A wafer robot hangs through a machine's deck from one ring. Datum: robot axis and deck top; angles from +x.
- Deck: opening 234; on a 256 circle, M6 threads at 60, 180 and 300 degrees, and 4 mm dowels, 6 proud, at 90 and 270. Refitted, the robot may be 0.1 out at radius 451.
- Head plate underneath, level with the deck's top: diameter 226, bore 98, four 5.5 holes on a 184 circle from 45 degrees.
- An 86 mm column slides and turns through the ring, without rubbing.
- A two-part shroud, radius 113 to 114, ends 3 above the datum and needs holding there.
- The lift screw's 8 mm end stands 2 high at (-80, -31), and must be reached from above.
- The arm sweeps 24 above the deck.
- The robot weighs 216 N; a jammed lift adds 800 N.
- Cleanroom. 20 a year.

Bore, pilot and shroud groove all share the robot's axis, so the ring is turned from 6061 and then drilled and milled. At 272 across it overlaps the deck's opening by 19.

Two dowels bring the robot back to its taught place. One fits a 4.02 hole, the other a radial slot that only sets the heading; two round holes would jam on any error in their spacing. With 0.02 play at each, 256 apart, the arm turns by at most 0.07 mm at radius 451.

The bore of 87.5 leaves 0.75 round the column, a gap seal that sheds no particles. A 3 mm pilot centres the head plate. Four M5 screws hold that plate. If the lift jams at the stretched arm's wrist, 350 off the axis, the worst of them takes about 1200 N, or 85 MPa.

The ring is 15 thick, so the M5 holes, drilled 11.6 deep, stay closed on top. The M6 heads are sunk, which leaves 9 under the arm. A groove 4 deep takes the shroud's edge, and a 14 mm hole reaches the lift screw. A blanking plug closes that hole in service, to keep the screw's grease and particles from the wafers.

The model, in build123d:

```python
"""Robot flange."""

from functools import cache
from math import atan2, cos, degrees, dist, radians, sin
from build123d import *

PITCH = {2: 0.4, 2.5: 0.45, 3: 0.5, 4: 0.7, 5: 0.8, 6: 1, 8: 1.25, 10: 1.5, 12: 1.75}
CLEAR = {2: 2.4, 2.5: 2.9, 3: 3.4, 4: 4.5, 5: 5.5, 6: 6.6, 8: 9, 12: 12.5}
COUNTERBORE = {2.5: 5.5, 3: 6, 4: 8, 5: 10, 6: 11, 8: 14}
SUNK = {3: 4, 4: 4.5, 5: 5.5, 6: 6.5}  # depths of counterbores that hide a cap head
LEAD_IN = 0.5


def polar(r, angle):
    return r * cos(radians(angle)), r * sin(radians(angle))


def angle_to(a, b):
    return degrees(atan2(b[1] - a[1], b[0] - a[0]))


def circle_of(r, count, start=0, centre=(0, 0)):
    return [(centre[0] + u, centre[1] + v) for u, v in (polar(r, start + k * 360 / count) for k in range(count))]


FLANGE_D = 272
FLANGE_T = 15
FLANGE_SCREWS = circle_of(128, 3, 60)
FLANGE_DOWELS, DOWEL_PROUD = circle_of(128, 2, 90), 6  # the robot goes back into the deck as it was taught
DOWEL_SLOT = (5, DOWEL_PROUD + 1)  # length and depth: the second dowel only sets the robot's heading
FLANGE_PILOT = 98
PILOT_H = 3
FLANGE_CHAMFER, FLANGE_PORT, COLUMN_GAP = 1.5, 14, 0.75  # the column runs in a gap seal, which rubs off no particles
BODY_D = 226
SHROUD_T = 1
SHROUD_GROOVE, SHROUD_GROOVE_R = (3, 4), BODY_D / 2 + SHROUD_T + 0.3
HEAD_SCREWS = circle_of(92, 4, 45)
DOWEL = (4, 16)
PIN_PLAY = 0.02  # in the piece that is lifted off them
SCREW_AT = (-80, -31)
COLUMN_D = 86
ADD, CUT = Mode.ADD, Mode.SUBTRACT
WAYS = {"+X": (1, 0, 0), "-X": (-1, 0, 0), "+Y": (0, 1, 0), "-Y": (0, -1, 0), "+Z": (0, 0, 1), "-Z": (0, 0, -1)}
CENTRE = [(0, 0)]


def plane(axis, level):
    """The sketch plane across an axis: (x, y) across Z, (x, z) across Y, (y, z) across X."""
    return {"X": Plane.YZ.offset(level), "Y": Plane.XZ.offset(-level), "Z": Plane.XY.offset(level)}[axis]


def spot(point, level, axis):
    u, v = point
    return {"X": (level, u, v), "Y": (u, level, v), "Z": (u, v, level)}[axis]


def shifted(points, by):
    return [(u + by[0], v + by[1]) for u, v in points]


def outline(corners):
    """A sketch through corners (u, v) or (u, v, radius)."""
    with BuildSketch() as sketch:
        with BuildLine():
            Polyline(*(c[:2] for c in corners), close=True)
        make_face()
        for corner in corners:
            if len(corner) > 2:
                fillet(sketch.vertices().sort_by_distance((*corner[:2], 0))[0], corner[2])
    return sketch.sketch


def pad(sketch, a, b, axis="Z", mode=ADD):
    extrude(plane(axis, min(a, b)) * sketch, abs(b - a), dir=WAYS["+" + axis], mode=mode)


def rounds(points, d, a, b, axis="Z", mode=ADD):
    with Locations(*on(points, (a + b) / 2, "+" + axis)):
        Cylinder(d / 2, abs(b - a), mode=mode)


def holes(points, d, a, b, axis="Z"):
    rounds(points, d, a, b, axis, CUT)


def slots(points, length, w, a, b, axis="Z", turn=0, mode=CUT):
    with BuildSketch() as sketch, Locations(*points):
        SlotOverall(length, w, rotation=turn)
    pad(sketch.sketch, a, b, axis, mode)


@cache
def hole_form(*profile):
    with BuildPart() as form:
        turned([(0, 0), *((d / 2, depth) for d, depth in profile), (0, profile[-1][1])])
    return form.part


def formed_holes(points, face, back, axis, *profile):
    """Holes from face toward back, by their corners (diameter, depth)."""
    form = hole_form(*profile)
    with Locations(*on(points, face, ("+" if back > face else "-") + axis)):
        add(form, mode=CUT)


def tapped(points, m, mouth, end, axis="Z"):
    """Blind threads from mouth to end, drilled two pitches deeper."""
    depth, core = abs(end - mouth), m - PITCH[m]
    formed_holes(points, mouth, end, axis, (m, 0), (m, depth), (core, depth), (core, depth + 2 * PITCH[m]))


def counterbored(points, m, face, seat, back, axis="Z"):
    depth = abs(seat - face)
    formed_holes(points, face, back, axis, (COUNTERBORE[m], 0), (COUNTERBORE[m], depth), (CLEAR[m], depth), (CLEAR[m], abs(back - face)))


def on(points, level, way="+Z"):
    """Places at points of a face, with their z along way."""
    turn = Plane((0, 0, 0), x_dir=WAYS["+Y" if way[1] == "X" else "+X"], z_dir=WAYS[way]).location
    return [Pos(*spot(p, level, way[1])) * turn for p in points]


def turned(profile, mode=ADD):
    """Revolves corners (radius, z) about z."""
    revolve(Plane.XZ * outline(profile), Axis.Z, mode=mode)


def rim(piece, end=-1, axis=Axis.Z):
    """The outer edges of the last or first face along an axis."""
    return piece.faces().filter_by(axis).group_by(axis)[end].sort_by(SortBy.AREA)[-1].outer_wire().edges()


def lead_ins(piece, *circles, size=LEAD_IN):
    """Chamfers the round edges (diameter, z)."""
    chamfer([edge for edge in piece.edges().filter_by(GeomType.CIRCLE) if any(dist((2 * edge.radius, edge.arc_center.Z), circle) < 0.002 for circle in circles)], size)


t, (w, depth) = FLANGE_T, SHROUD_GROOVE
with BuildPart() as piece:
    rounds(CENTRE, FLANGE_D, 0, t)
    chamfer(rim(piece), FLANGE_CHAMFER)
    rounds(CENTRE, FLANGE_PILOT - 0.08, -PILOT_H, 0)
    holes(CENTRE, COLUMN_D + 2 * COLUMN_GAP, -PILOT_H, t)
    lead_ins(piece, (FLANGE_PILOT - 0.08, -PILOT_H), (COLUMN_D + 2 * COLUMN_GAP, -PILOT_H))
    counterbored(FLANGE_SCREWS, 6, t, t - SUNK[6], 0)
    tapped(HEAD_SCREWS, 5, 0, 10)
    holes(FLANGE_DOWELS[:1], DOWEL[0] + PIN_PLAY, 0, DOWEL_PROUD + 3)
    slots(FLANGE_DOWELS[1:], DOWEL_SLOT[0], DOWEL[0] + PIN_PLAY, 0, DOWEL_SLOT[1], turn=angle_to(*FLANGE_DOWELS))
    turned(shifted([(0, 0), (0, depth), (-w, depth), (-w, 0)], (SHROUD_GROOVE_R, 0)), CUT)  # holds the shroud's upper edge
    holes([SCREW_AT], FLANGE_PORT, 0, t)  # reaches the lift screw's end

result = piece.part
```
